So that a scrubber's squeegee can follow a sloping floor, it rolls by 3.4 degrees each way about a level, fore-and-aft bolt. This part is the ear that joins the bolt to the squeegee's hanger, an 8 mm steel plate that is 32 mm wide where the front ear stands. With the hanger's top face as datum, the bolt's axis is 35.5 mm up. Each ear turns on a sleeve of 12 mm diameter and 10 mm length, by a flanged plastic bush with 14 mm outside diameter and a 1 mm flange. If the squeegee hooks on a floor edge, the drive can pull with 1,050 N along the bolt, which also loads each ear with 2.6 kN up or down. Dirty water reaches it. There are two per machine, 1,600 a year.

The sleeve's length sets the thickness: 10 mm less the 1 mm flange leaves 9 mm, so the ear is 8 mm plate with 1 mm of play in all. It is mild steel, laser cut, with the bush's hole reamed to 14 mm, then welded to the hanger and powder coated. The hole is plugged for coating: a coat of some 0.08 mm would narrow it by 0.16 mm, and the bush would then grip the sleeve.

The pull along the bolt is the harder load, because it bends the ear across its thin side. On a 32 mm foot that gives 1,050 x 35.5 / (32 x 8² / 6) = 109 MPa if one ear takes it all, and the 2.6 kN adds about 10 MPa. The steel yields at 235 MPa.

A 15 mm radius round the hole leaves 8 mm of steel on each side of the bush. The foot uses the full 32 mm of the hanger.

CAD program (FreeCAD, mm):

```python
"""Roll lug. z is up from the floor, so the hanger's top face is at z = 99.5 and the bolt's axis, which runs along x here, at z = 135."""

import math
import FreeCAD as App
import Part
from FreeCAD import Vector

LINK_T = 8
BUSH_D = 14
ROLL_Z = 135
ROLL_HALF = 16
SQUEEGEE_TOP = 87.5
SQUEEGEE_T = 4


def span(half, middle=0):
    return middle - half, middle + half


def lug(foot, eye, r, d, t):
    """An upright lug with a round end: foot is the two ends of its welded edge."""
    a, b, c = (Vector(0, u, v) for u, v in (foot[0], foot[1], eye))
    to_a, to_b = (a - c).normalize(), (b - c).normalize()
    touch = []
    for p, to_p, way in ((b, to_b, 1), (a, to_a, -1)):
        angle = way * math.degrees(math.acos(r / (p - c).Length))
        touch.append(c + App.Rotation(Vector(1, 0, 0), angle).multVec(to_p) * r)
    crown = c - (to_a + to_b).normalize() * r
    profile = Part.Wire([
        Part.LineSegment(a, b).toShape(),
        Part.LineSegment(b, touch[0]).toShape(),
        Part.Arc(touch[0], crown, touch[1]).toShape(),
        Part.LineSegment(touch[1], a).toShape(),
    ])
    body = Part.Face(profile).extrude(Vector(t, 0, 0))
    return body.cut(Part.makeCylinder(d / 2, t, c, Vector(1, 0, 0)))


HANGER_Z = SQUEEGEE_TOP + SQUEEGEE_T
HANGER_TOP = HANGER_Z + LINK_T


def make_roll_lug():
    return lug([(u, HANGER_TOP) for u in span(ROLL_HALF)], (0, ROLL_Z), 15, BUSH_D, LINK_T)


result = make_roll_lug()
Part.show(result)
```
